A ball joint carries a welding head and holds it by friction alone. Springs push from above, and this part passes their force to the ball.

- Ball: 44 mm, hardened to 56 HRC and ground. It turns slowly under load, by hand, without grease.
- Housing bore: 44.6 mm, on the ball's axis.
- The force arrives on a plane 28.5 mm above the ball's centre: 3.5 kN always, 6 kN when locked. Locked, it comes through a steel wedge 12 mm wide and 32 long, which slides across this face.
- The part should add to the joint's drag, and must neither seize nor mark the ball.
- It has to follow the ball as it wears.

200 a year.

Dry sliding on a hardened ball speaks against soft steel, which could gall. I turn the piston from phosphor bronze, so that it wears and the ball doesn't.

A spherical cup would touch wherever its radius happened to be off. A cone always touches on one circle. With 25 degrees to the axis, that circle is 39.9 mm across, and the cone wedges the force up: 3.5 kN / sin 25 = 8.3 kN against the ball, which adds drag. The cone runs from 34 to 41 mm diameter, so the contact stays on it as it wears. Above it the cup clears the ball's crown by 0.6 mm.

The outside is 44.5 mm, 0.1 mm under the bore, so it slides and follows. The top is flat at 28.5 mm, with 5.9 mm of bronze under it. At 6 kN the wedge presses on it with 6,000 / 384 = 16 MPa.

CAD program (build123d, mm):

```python
"""Ball piston."""

import math
from functools import cache
from build123d import *

ball_d = 44
knob_z = 32
piston_angle = 25
piston_cup = 14.5
piston_top = knob_z - 3.5
ADD = Mode.ADD


def path(points, closed):
    """Lines through points (x, y), with an arc at each (x, y, radius)."""
    corners, runs = [Vector(p[0], p[1]) for p in points], []
    for k, p in enumerate(corners):
        r = points[k][2] if len(points[k]) > 2 else 0
        if not r:
            runs.append((p, None, p))
            continue
        a, b = (corners[k - 1] - p).normalized(), (corners[(k + 1) % len(corners)] - p).normalized()
        half = math.acos(a.dot(b)) / 2
        runs.append((p + a * (r / math.tan(half)), p + (a + b).normalized() * (r / math.sin(half) - r), p + b * (r / math.tan(half))))
    edges = []
    for k, (start, middle, end) in enumerate(runs):
        if middle is not None:
            edges.append(Edge.make_three_point_arc(start, middle, end))
        if (closed or k + 1 < len(runs)) and (runs[(k + 1) % len(runs)][0] - end).length > 1e-6:
            edges.append(Edge.make_line(end, runs[(k + 1) % len(runs)][0]))
    return edges


def outline(points, holes=()):
    """A sketch inside points, less round holes (x, y, diameter)."""
    return Face(Wire(path(points, True)), [Wire.make_circle(d / 2, Plane((x, y, 0))) for x, y, d in holes])


def turned(profile, mode=ADD, at=Location()):
    """Revolves (radius, z) points about z."""
    add(at * Solid.revolve(Plane.XZ * outline(profile), 360, Axis.Z), mode=mode)


socket_bore = ball_d + 0.6


@cache
def make_ball_piston():
    r, cone = socket_bore / 2 - 0.05, math.radians(piston_angle)
    cup = lambda q: (ball_d / 2 - q * math.cos(cone)) / math.sin(cone)
    rim = cup(20.5)
    with BuildPart() as p:
        turned([(0, rim + piston_cup), (8, rim + piston_cup), (17, cup(17)), (20.5, rim), (r - 0.5, rim), (r, rim + 0.5), (r, piston_top - 0.5), (r - 0.5, piston_top), (0, piston_top)])
    return p.part


result = make_ball_piston()
```
